Four M3 button-head screws, 10 mm long with 5.7 mm heads, hold an adjustable front piece on a small indoor robot, and their pull must be spread over the inside of its 4 mm printed plastic wall. Measured from the middle of their row, the screws stand at ±14 and ±42 mm, in upright slots 3.4 mm wide and 5.4 mm high. Each is tightened to 0.3 N m, about 500 N, and must still reach 4 mm beyond the wall. The row shifts 1 mm up or down when the front is set; a lid lies 4.5 mm below its middle position, and the wall is flat for 99 mm. The yearly need is 50.

On its own, a screw head would touch only about 10 mm² of plastic beside its slot: 500 / 9.6 = 52 MPa, enough to crush a print. One strip under all four heads bears on about 580 mm², or 2000 / 580 = 3.4 MPa on average, and goes in as a single piece.

It is cut by laser from 1.5 mm stainless steel 304, then tumbled to take off the burrs. With the 4 mm wall, that thickness leaves 4.5 mm of screw beyond.

The length of 93 mm fits the flat of the wall. The width of 7 mm is as much as the lid allows: when the row is 1 mm down, the strip's edge just reaches it. In the middle position the strip covers each slot with 0.8 mm to spare above and below; at either end of the travel 0.2 mm of the slot shows. Its round 3.4 mm holes make it travel with the screws.

The part in CadQuery (millimetres):

```python
"""Clamp strip. Lies over the front wall's slots, under the heads of the wedge screws"""

import cadquery as cq

CLEAR_D = 3.4
SHEET, SHEET_R = 1.5, 3
STRIP_L, STRIP_W = 93, 7
WEDGE_SCREW_PITCH = 28
WEDGE_SCREWS = 4

result = (
    cq.Workplane("XY")
    .box(STRIP_L, STRIP_W, SHEET, centered=(True, True, False))
    .edges("|Z")
    .fillet(SHEET_R)
    .faces(">Z")
    .workplane(origin=(0, 0, SHEET))
    .rarray(WEDGE_SCREW_PITCH, 1, WEDGE_SCREWS, 1)
    .hole(CLEAR_D)
)
```
